This is the inner link of a drone's folding arm: it turns under the body and carries an outer beam that folds 144° toward +y, with three 0.8 mm wires passing through both hinges. From the shoulder axis on the body's ceiling, x outward, it turns in a 9.2 mm bore through a 2.4 mm collar, held by a 14 mm disc that seats 3.4 mm up with 1.4 mm screws at x ±2.9; body stops meet its sides at x 11, where it is 16.4 mm wide, and the wall behind has an 8.8 mm radius. The beam's eye at x 36 is 10 mm wide, has a 4.4 mm bore and lies 1.9 to 7.9 mm down; a cover closes the underside 8.1 mm down with 1.7 mm screws at x 12.5 and 36 and a 3.2 × 1.2 mm mortise at y −5.6 beside the eye, and a 3.8 mm square plunger leaves the rear just above it. A 10 N knock acts downward at x 72; 200,000 a year.

A knock of 10 N at 72 mm puts 720 N·mm on the shoulder. A 14 mm thrust ring on top, matched by the disc, turns that into a couple of about 51 N. The journal is 9 mm across. Even with its 3 × 6.4 mm wire slot and two screw pilots it would see only about 11 MPa if it took the whole moment.

The piece is an ABS moulding, open below so that it leaves the mould in one pull. Its roof is 1.3 mm thick and its walls 1.1 mm. A post of about 4.1 mm points down through the beam's eye and takes the elbow screw.

The side wall toward +y is cut away from x 16.5 outward, so the beam can swing in; the end of that gap stops it when folded. The opposite wall is solid beside the elbow and stops the straight beam. A tenon ties it into the cover. At the rear a 4 mm window lets the plunger out, and two ribs keep it down.

CAD program (build123d, mm):

```python
"""Arm root B. The origin lies on the shoulder axis at ground level; the body's ceiling is at z = 33.4."""

import math
from functools import cache
from build123d import *

WALL = 1.1
DRAFT = 1
RIB_DRAFT = 0.5
PLAY = 0.1
SHELL_SCREW = dict(d=1.7, head=3.2, high=1.4, pilot=1.3, clear=2, boss=3.6, bore=3.7)
SMALL_SCREW = dict(d=1.4, head=2.7, high=1.2, pilot=1.05, clear=1.6, boss=3, bore=3.1)
ROOT_L = 36
ELBOW_FOLD = 144
SHOULDER_R, ELBOW_R = 8.5, 7.5
ROOT_Z0, ROOT_SEAM, ROOT_Z1, ROOT_PLATE, ROOT_BEVEL = 24.2, 25.3, 33.2, 1.3, 0.7
JOURNAL_D, JOURNAL_Z, THRUST_H, WIRE_BORE = 9, 36.8, 0.2, 3
DISC_D = 14
DISC_SCREW_X = 2.9
POST_D = 4.2
POST_SEAT = 0.9
TENON = (3, 1)
LEAD_IN = 0.3
ROOT_SCREW_X = 12.5
BEAM_W = 10
BEAM_SEAM = 28.3
BEAM_Z1 = 31.5
PLUNGER_W = 3.8
GUIDE_W = PLUNGER_W + 2 * PLAY


def lean(height, angle=DRAFT):
    return abs(height) * math.tan(math.radians(angle))


def polar(radius, angle):
    return Vector(radius, 0).rotate(Axis.Z, angle)


def both_sides(half):
    """The corners of a left half, followed by their mirror images."""
    return [*half, *((x, -y, r) for x, y, r in reversed(half) if y)]


def oblong(length, width, radius):
    return both_sides([(length / 2, width / 2, radius), (-length / 2, width / 2, radius)])


def outline(corners, inset=0, z=0):
    """A closed wire round the corners (x, y, radius), which run anticlockwise, moved inward by inset."""
    points, arcs = [Vector(x, y, z) for x, y, _ in corners], []
    for k, (point, corner) in enumerate(zip(points, corners)):
        come, go = (point - points[k - 1]).normalized(), (points[(k + 1) % len(points)] - point).normalized()
        half = math.atan2(come.cross(go).Z, come.dot(go)) / 2
        inward, way = Vector(0, 0, 1).cross(come + go).normalized(), math.copysign(1, half)
        tip, radius = point + inward * (inset / math.cos(half)), max(corner[2] - way * inset, 0.2)
        reach = radius * math.tan(abs(half))
        arcs.append((tip - come * reach, tip + inward * (way * radius * (1 / math.cos(half) - 1)), tip + go * reach))
    return Wire([edge for arc, after in zip(arcs, arcs[1:] + arcs[:1]) for edge in (Edge.make_three_point_arc(*arc), Edge.make_line(arc[2], after[0]))])


def walled(corners, *levels):
    """A solid through that outline at each (z, inset)."""
    return Solid.make_loft([outline(corners, inset, z) for z, inset in levels], ruled=True)


def drafted(corners, root, tip, inset=0, draft=DRAFT):
    """A prism that narrows from z = root to z = tip."""
    return walled(corners, (root, inset), (tip, inset + lean(tip - root, draft)))


def post(d, root, tip, draft=RIB_DRAFT):
    """A round post or core, d across at z = tip and wider at z = root."""
    return Solid.make_cone(d / 2 + lean(tip - root, draft), d / 2, abs(tip - root), Plane((0, 0, root), x_dir=(1, 0, 0), z_dir=(0, 0, tip - root)))


def rib(length, width, root, tip, draft=RIB_DRAFT):
    """A rib or a blade of steel, length by width at z = tip and larger at z = root."""
    more = 2 * lean(tip - root, draft)
    return Solid.make_loft([Wire.make_rect(length + grow, width + grow, Plane.XY.offset(z)) for z, grow in ((root, more), (tip, 0))], ruled=True)


ROOT_TAPER = math.degrees(math.asin((SHOULDER_R - ELBOW_R) / ROOT_L))
POCKET_Z = ROOT_Z1 + THRUST_H


def root_outline(inset, z):
    a, b = polar(SHOULDER_R - inset, 90 - ROOT_TAPER), Vector(ROOT_L, 0) + polar(ELBOW_R - inset, 90 - ROOT_TAPER)
    return Wire([
        Edge.make_three_point_arc((a.X, a.Y, z), (inset - SHOULDER_R, 0, z), (a.X, -a.Y, z)), Edge.make_line((a.X, -a.Y, z), (b.X, -b.Y, z)),
        Edge.make_three_point_arc((b.X, -b.Y, z), (ROOT_L + ELBOW_R - inset, 0, z), (b.X, b.Y, z)), Edge.make_line((b.X, b.Y, z), (a.X, a.Y, z)),
    ])


def root_form(*levels):
    return Solid.make_loft([root_outline(inset, z) for z, inset in levels], ruled=True)


def root_room(wall):
    top = ROOT_Z1 - ROOT_PLATE * wall / WALL
    return root_form((ROOT_SEAM, wall), (top, wall + lean(top - ROOT_SEAM)))


def fork():
    """The gap in the root's wall, whose two ends stop the beam: straight and folded."""
    fold = math.radians(180 - ELBOW_FOLD)
    x = ROOT_L - ((SHOULDER_R + ELBOW_R) / 2 * math.cos(fold) + BEAM_W / 2) / math.sin(fold)
    return drafted([(x, -15, 0.5), (50, -15, 0.5), (50, BEAM_W / 2, 0.5), (x, BEAM_W / 2, 0.5)], ROOT_SEAM - 1, ROOT_Z1 - ROOT_PLATE, -lean(BEAM_SEAM - ROOT_SEAM + 1))


def wire_slot():
    return drafted(oblong(WIRE_BORE, JOURNAL_D - 2.6, 1.4), BEAM_Z1, JOURNAL_Z, -0.05, RIB_DRAFT)


def plunger_window():
    return Pos(-SHOULDER_R, 0) * rib(4, GUIDE_W, ROOT_SEAM - 1, ROOT_SEAM + GUIDE_W)


TENON_AT = (ROOT_L, BEAM_W / 2 + PLAY + TENON[1] / 2)
POST_Z = ROOT_SEAM - POST_SEAT


@cache
def make_arm_root_a():
    """The other hand, whose beam folds clockwise, toward -y; the last lines mirror it into this piece."""
    under, shoulder = ROOT_Z1 - ROOT_PLATE, ROOT_Z1 - ROOT_BEVEL
    with BuildPart() as root:
        add(root_form((ROOT_SEAM, 0), (shoulder, lean(shoulder - ROOT_SEAM)), (ROOT_Z1, ROOT_BEVEL + 0.1)))
        stop = Pos(ROOT_L + 3, BEAM_W / 2 + 1) * rib(6 + TENON[0] + 2 * PLAY, 4, ROOT_Z1, ROOT_Z0)  # the straight beam's stop is solid
        add([root_room(WALL) - stop, fork(), plunger_window()], mode=Mode.SUBTRACT)
        with Locations([(-SHOULDER_R / 2 - 0.5, side * (PLUNGER_W - WALL) / 2) for side in (1, -1)]):  # these ribs keep the plunger down
            add(rib(SHOULDER_R - 3, WALL, under, ROOT_SEAM + GUIDE_W))
        with Locations((ROOT_L, 0)):  # elbow post on its thrust face
            add([post(BEAM_W - 0.8, under, BEAM_Z1, 30), post(POST_D, BEAM_Z1, BEAM_Z1 - LEAD_IN, 45), post(POST_D - PLAY, BEAM_Z1, POST_Z)])
        chamfer(root.edges().group_by(Axis.Z)[0], LEAD_IN)
        with Locations(TENON_AT):  # ties the stop to the cover
            add(rib(*TENON, ROOT_SEAM, ROOT_Z0 - POST_SEAT / 2))
        chamfer(root.edges().group_by(Axis.Z)[0], LEAD_IN)
        add(post(DISC_D, ROOT_Z1, POCKET_Z, 30))  # thrust face and journal
        add(post(JOURNAL_D - PLAY / 2, POCKET_Z, JOURNAL_Z))
        chamfer(root.edges().group_by(Axis.Z)[-1], LEAD_IN)
        with Locations((ROOT_SCREW_X, 0)):
            add(post(SHELL_SCREW["boss"], under, ROOT_SEAM))
        with Locations((ROOT_SCREW_X, 0), (ROOT_L, 0)):
            add(post(SHELL_SCREW["pilot"], ROOT_Z0, under - 1), mode=Mode.SUBTRACT)
        add(wire_slot(), mode=Mode.SUBTRACT)
        with Locations((DISC_SCREW_X, 0), (-DISC_SCREW_X, 0)):
            add(post(SMALL_SCREW["pilot"], JOURNAL_Z, under), mode=Mode.SUBTRACT)
    return root.part


piece = make_arm_root_a()

with BuildPart() as other:
    add(piece)
    mirror(about=Plane.XZ, mode=Mode.REPLACE)

result = other.part
```
